- Joins the left and right axle tubes at one end of a tracked robot to its hull, and lets the axle move 0.8 mm each way to tension the belts.
- Datum: axle centre, x toward the hull, y up.
- Tubes: one on each side, with 99.9 mm spigots 4 mm long, 124 mm flanges 4 mm thick, and six M4 screws on 113 mm, the first on x. The joints must keep water out.
- Turning pulley flanges, 131 mm across, stand 31 mm apart.
- Pivot: an 8 mm pin at x 58.5, y −48.5, in two eyes 37 mm apart.
- Hull wall at x 67. Four 16 mm cable tubes, glued into this part, slide in rubber grommets in the wall at y ±11.8 and ±35.
- Deck post: face at x 54.3, lower end at y 38.5, with a notch that narrows from 42 mm there to 22 mm at its top, y 47.5. A hollow M12 adjusting screw bears on it at y 72. The deck beam lies on the post, with its underside at y 82.
- A bumper of 62 mm inner radius sits on the front, with two M3 screws 10° either side of −x.
- Load: up to 3 kN on the adjusting screw. Wet and gritty.
- 12 a year.

The carrier has to be stiff, thin and exact in several directions, so I mill it from 6061 plate on both faces, down to 19.05 mm between the tubes. With both tube flanges on it the stack is 27 mm, inside the 31 mm between the pulleys.

The body is a disc of 62 mm radius with a 100 mm bore that centres both spigots. A chamfer at each mouth crushes an O-ring. Toward the hull it grows a foot that stops 2 mm short of the wall and holds the cable tubes 10 mm deep. The foot's shoulder, at y 45.5, passes through the post's notch, 2 mm below its top.

The pin sits in a 16 mm knuckle widened to 36.8 mm, so it fills the space between the eyes and keeps the axle square. The adjusting screw sits 120.5 mm above the pin and the axle 48.5 mm, so 2 mm at the screw moves the axle 0.8 mm. The screw's horn is 10 mm thick. At 3 kN, 10 mm above its root, it bends to about 95 MPa, well under yield.

The model, in build123d:

```python
"""Axle carrier. The axle is the z axis, and z = 0 lies on one tube face, not in the middle."""

import functools
import math
from build123d import *

WHEELBASE = 530
HULL_Y = 198
CARRIER_T, CARRIER_R, CARRIER_SHOULDER, FOOT_GAP = 19.05, 62, 45.5, 2
HULL_END = WHEELBASE / 2 - HULL_Y  # from an axle to its bulkhead
CARRIER_FOOT = HULL_END - FOOT_GAP
CARRIER_PIVOT, CARRIER_PIN, KNUCKLE_D, EAR_HALF = (58.5, -48.5), (8, 70), 16, 18.4  # each carrier swings on a pin below and behind its axle
HORN_T, HORN_TOP, TAKE_UP = 10, 80.5, 3  # the gap behind the carrier's horn is set from 1 to 5, which moves the axle by 0.8 each way
JACK_UP = 72
JACK_D = 12
CABLE_LANES = (11.8, 35)
CABLE_BORE = 14
FERRULE_D = 16
FERRULE_SEAT = 10
POST_T = 12.7
BUMPER_T = 4
BUMPER_SCREW = 10
FLANGE_Z = CARRIER_T / 2
FLANGE_PCD = 113
SPIGOT_D = 100
TUBE_RING_SEAT = 2.1
PRESS = 0.02
METRIC = {2: (0.4, 2.4), 3: (0.5, 3.4), 4: (0.7, 4.5), 5: (0.8, 5.5), 6: (1, 6.6)}
UP = (0, 0, 1)
ON_FLOOR = (Align.CENTER, Align.CENTER, Align.MIN)
CUT = Mode.SUBTRACT


def sin(angle):
    return math.sin(math.radians(angle))


def cos(angle):
    return math.cos(math.radians(angle))


def polar(r, angle):
    return r * cos(angle), r * sin(angle)


def facing(at, way=UP):
    """A place on a face; way points out of the metal, as a screw's head does."""
    return Plane(origin=at, z_dir=way).location


def on_face(points, z, way=UP):
    return [facing((x, y, z), way) for x, y in points]


def bolt_circle(count, pcd, start=0, centre=(0, 0)):
    return [(centre[0] + pcd / 2 * cos(start + 360 * k / count), centre[1] + pcd / 2 * sin(start + 360 * k / count)) for k in range(count)]


def half_section(points):
    """The face that is revolved about z, from corners (diameter, z) or (diameter, z, chamfer)."""
    spots, outline = [Vector(p[0] / 2, 0, p[1]) for p in points], []
    for k, p in enumerate(points):
        near = (spots[k - 1], spots[(k + 1) % len(spots)])
        outline += [spots[k] + (n - spots[k]).normalized() * p[2] for n in near] if len(p) > 2 else [spots[k]]
    return Face(Wire.make_polygon(outline))


def boss(d, z0, z1, at=((0, 0),), mode=Mode.ADD):
    with Locations(*[(x, y, z0) for x, y in at]):
        Cylinder(d / 2, z1 - z0, align=ON_FLOOR, mode=mode)


def hole(places, d, depth):
    with Locations(*places):
        Cylinder(d / 2, depth, align=(Align.CENTER, Align.CENTER, Align.MAX), mode=CUT)


def shaped_hole(places, points):
    with Locations(*places):
        add(Solid.revolve(half_section(points), 360, Axis.Z), mode=CUT)


def tapped_hole(places, size, depth):
    """A blind thread; the drill goes three pitches further."""
    core, floor = size - METRIC[size][0], depth + 3 * METRIC[size][0]
    shaped_hole(places, [(0, 0), (size, 0), (size, -depth), (core, -depth), (core, -floor), (0, -floor - 0.3 * core)])


CABLE_WAYS = [(0, j * y) for y in CABLE_LANES for j in (-1, 1)]
BUMPER_SCREWS = [facing((*polar(CARRIER_R + BUMPER_T, 180 + a), FLANGE_Z), (*polar(1, 180 + a), 0)) for a in (-BUMPER_SCREW, BUMPER_SCREW)]
FERRULE_SEATS, FERRULE_SEAT_D = [facing((CARRIER_FOOT, y, FLANGE_Z), (1, 0, 0)) for x, y in CABLE_WAYS], FERRULE_D + 0.1
HORN_BACK = HULL_END - POST_T - TAKE_UP
HORN_FACE = facing((HORN_BACK - HORN_T, JACK_UP, FLANGE_Z), (-1, 0, 0))


@functools.cache
def make_axle_carrier():  # between the belts; x points to the hull. The belts and the robot's weight press its horn toward the deck post, with 3 kN at the most
    mouth, (pivot_x, pivot_y), horn = SPIGOT_D + 2 * TUBE_RING_SEAT, CARRIER_PIVOT, HORN_BACK - HORN_T
    low = pivot_y - KNUCKLE_D / 2
    with BuildPart() as carrier:
        with BuildSketch() as flat:
            Circle(CARRIER_R)
            Polygon((0, low), (pivot_x, low), (pivot_x, pivot_y), (CARRIER_FOOT, pivot_y), (CARRIER_FOOT, CARRIER_SHOULDER), (HORN_BACK, CARRIER_SHOULDER), (HORN_BACK, HORN_TOP), (horn, HORN_TOP), (horn, CARRIER_R), (0, CARRIER_R), align=None)
            with Locations(CARRIER_PIVOT):
                Circle(KNUCKLE_D / 2)
            for corner in ((HORN_BACK, CARRIER_SHOULDER), (horn, CARRIER_R), (CARRIER_FOOT, pivot_y + KNUCKLE_D / 4), (CARRIER_R / 2, low)):
                fillet(flat.vertices().sort_by_distance(corner)[0], 4)
        extrude(amount=CARRIER_T)
        boss(KNUCKLE_D, FLANGE_Z - EAR_HALF, FLANGE_Z + EAR_HALF, [CARRIER_PIVOT])
        hole(on_face([CARRIER_PIVOT], FLANGE_Z + EAR_HALF), CARRIER_PIN[0] - PRESS, 2 * EAR_HALF)
        shaped_hole([facing((0, 0, 0))], [(0, 0), (mouth, 0), (SPIGOT_D, TUBE_RING_SEAT), (SPIGOT_D, CARRIER_T - TUBE_RING_SEAT), (mouth, CARRIER_T), (0, CARRIER_T)])  # an O-ring is crushed in each chamfer
        hole(on_face(bolt_circle(6, FLANGE_PCD), CARRIER_T), 4, CARRIER_T)  # tapped M4
        hole(FERRULE_SEATS, CABLE_BORE, CARRIER_FOOT - 24)
        hole(FERRULE_SEATS, FERRULE_SEAT_D, FERRULE_SEAT)
        hole([HORN_FACE], JACK_D, HORN_T)  # tapped M12
        tapped_hole([at * Pos(0, 0, -BUMPER_T) for at in BUMPER_SCREWS], 3, 7)
    return carrier.part


result = make_axle_carrier()
```
